Where a robot's sheet-metal hood is tied to its inner frame, a gap of nominally 3 mm must be filled, but since both are weldments it can come out anywhere from 1 to 6 mm. Measured from the M4 screw that crosses the gap, the frame's flat tie is 30 mm high and ends 9 mm outboard; the hood's flange starts 11 mm inboard, and the hood's side wall stands 15.8 mm outboard. The screw's thread is spotted through the hood on fitting and may lie 1 mm off its place, the filler is slipped in by hand from behind before the screw goes in, and 20 places a year need one in a hall that is wiped down with damp cloths.

Only the thickness has to vary, so this is a flat plate with one outline, laser-cut from whichever sheet fills the gap. The nominal one is 3 mm. It is 304, because it sits bare in a joint that may get damp, and it is tumbled to take off the sharp edges.

The plate is 36 x 24 mm with 4 mm corners. Its height stays within the 30 mm tie, and its outer end stops level with the tie, 9 mm from the screw, so it keeps clear of the hood's side wall and bend. The other end reaches 27 mm inboard. That is 16 mm past the flange, which leaves something to hold while the plate is slipped in.

The hole is 6.6 mm for an M4 screw. The 1.3 mm of play on each side takes up the thread's scatter, and the clamped faces do the work.

The part in CadQuery (millimetres):

```python
"""Tie shim. x runs outboard from the robot's centre line, so the screw stands at x = 253; y is up, and z = 0 is the middle of the thickness."""

import cadquery as cq

PANEL_SCREW_Y = 253
TIE_END = 262
TIE_SHIM, TIE_SHIM_T = (36, 24), 3  # chosen from 1 to 6 on fitting
CLEAR = {3: 3.4, 4: 4.5, 5: 5.5, 6: 6.6, 8: 9, 10: 11}

shim = (
    cq.Workplane("XY")
    .box(*TIE_SHIM, TIE_SHIM_T)
    .edges("|Z")
    .fillet(4)
    .translate((TIE_END - TIE_SHIM[0] / 2, 0, 0))
)
screw_hole = (
    cq.Workplane("XY")
    .center(PANEL_SCREW_Y, 0)
    .circle(CLEAR[6] / 2)
    .extrude(TIE_SHIM_T, both=True)
)

result = shim.cut(screw_hole)
```
